In a robot's charging dock, this wheel passes a drive torque of 14.4 mN·m from a ring gear to the turntable's stub, and must slip at roughly twice that, alike both ways, when a hand forces the turntable; 50,000 a year, indoors. Measured from the top of the 8.3 mm seat that it turns on, the seat's 6.1 mm bore goes 1.1 mm down, the ring gear's well has its floor at −0.05 mm and its rim at 1.5 mm, a lid with a 13.4 × 11.6 mm opening lies at 1.9 mm, and an angle sensor at 2.1 mm. The well has a radius of 12 mm with 24 notches 0.5 mm deep, whose flanks lie 30° from the tangent, and the stub is a 4 mm D with its flat 1.5 mm from the axis.

A clutch with no separate springs has to bend itself, so the wheel is moulded in acetal, which flexes repeatedly and slides well in the notches.

Two opposite spokes each carry one leading and one trailing arm. With two of each, the slip torque is the same in both directions. The arms are 1 mm thick and 1.3 mm high, and each has a 30° wedge 52.5° from its spoke, so all four wedges drop into notches at once.

From spoke to wedge an arm is about 9.2 mm long. Lifting its curved end 0.5 mm takes about 0.67 N, and at a friction of 0.2 the four wedges together hold about 29 mN·m, twice the drive. The strain is about 0.9 %.

A 6 mm hub runs in the seat's bore and rises to the level of the lid's underside, which makes the D bore for the stub 2.9 mm long. A hollow in the rim at one spoke keeps the gate's mark off the ring gear.

The model, in CadQuery:

```python
"""Clutch wheel. Two spokes each carry a leading and a trailing arm, so that it slips alike both ways: at 29 mN m, twice the drive's torque (23 to 39 for friction of 0.12 to 0.3)."""

import math
import cadquery as cq

BASE_WALL = 1.3
PLAY = 0.2
LEAD_IN = 0.3
GATE_SINK = 0.5
GATE_WELL_D = 1.8
STUB_D, STUB_FLAT = 4, 1.5  # the turntable's D stub: diameter, and distance of its flat from the axis
DETENT_FLANK, DETENT_TIP = 30, 0.2  # the wedges: degrees from the tangent, width of the tip
PAD_T = 0.5
FLOOR = PAD_T + BASE_WALL
LID_Z = 4.8
HUB_D = 6
CLUTCH_R = 12
CLUTCH_Z = 2.9
CLUTCH_T = 1.3
CLUTCH_ARM_T = 1
CLUTCH_REACH = 52.5
CLUTCH_LIFT = 0.5


def lead_in(d, face, edge=LEAD_IN):
    """45 degree mouth for a hole of d, down from the face; it runs on far enough to ease the flat of a D as well."""
    depth = edge + d / 6
    return cq.Workplane(obj=cq.Solid.makeCone(d / 2 + edge, d / 2 + edge - depth, depth, cq.Vector(0, 0, face), cq.Vector(0, 0, -1)))


def wedge(tip, base):
    """The section of a clutch's detent, or of its notch, on +x between these radii."""
    half = DETENT_TIP / 2 + abs(base - tip) / math.tan(math.radians(DETENT_FLANK))
    corners = [(tip, -DETENT_TIP / 2), (tip, DETENT_TIP / 2), (base, half), (base, -half)]
    return cq.Workplane("XY").polyline(corners).close()


def d_shape(d, flat, z):
    """The section of a shaft with a flat on its -x side, at height z."""
    half = math.sqrt((d / 2) ** 2 - flat**2)
    return cq.Workplane("XY", origin=(0, 0, z)).moveTo(-flat, -half).threePointArc((d / 2, 0), (-flat, half)).close()


def arc_band(inner, outer, reach):
    """The section of a band between two radii, reaching as many degrees to both sides of +x."""
    c, s = math.cos(math.radians(reach)), math.sin(math.radians(reach))
    return (
        cq.Workplane("XY")
        .moveTo(inner * c, -inner * s)
        .lineTo(outer * c, -outer * s)
        .threePointArc((outer, 0), (outer * c, outer * s))
        .lineTo(inner * c, inner * s)
        .threePointArc((inner, 0), (inner * c, -inner * s))
        .close()
    )


rim = CLUTCH_R - PLAY
arms = arc_band(rim - CLUTCH_ARM_T, rim, CLUTCH_REACH + 7.5).extrude(CLUTCH_T)
arms = arms.union(arc_band(7, rim - 0.5, 6).extrude(CLUTCH_T))
for way in (1, -1):
    detent = wedge(CLUTCH_R + CLUTCH_LIFT, rim - 0.2).extrude(CLUTCH_T)
    arms = arms.union(detent.rotate((0, 0, 0), (0, 0, 1), way * CLUTCH_REACH))

wheel = cq.Workplane("XY").circle(7.5).extrude(CLUTCH_T)
for turn in (0, 180):
    wheel = wheel.union(arms.rotate((0, 0, 0), (0, 0, 1), turn))

# a hollow for the gate
wheel = wheel.cut(
    cq.Workplane("XY").center(CLUTCH_R - GATE_SINK + GATE_WELL_D / 2, 0).circle(GATE_WELL_D / 2).extrude(CLUTCH_T)
)

hub = (
    cq.Workplane("XY", origin=(0, 0, FLOOR + 0.1 - CLUTCH_Z))
    .circle(HUB_D / 2)
    .extrude(LID_Z - FLOOR - 0.1)
    .faces("<Z")
    .chamfer(LEAD_IN)
)
wheel = wheel.union(hub)
wheel = wheel.cut(d_shape(STUB_D + 0.04, STUB_FLAT + 0.02, -3).extrude(6))
wheel = wheel.cut(lead_in(STUB_D, LID_Z - CLUTCH_Z))

result = wheel
```
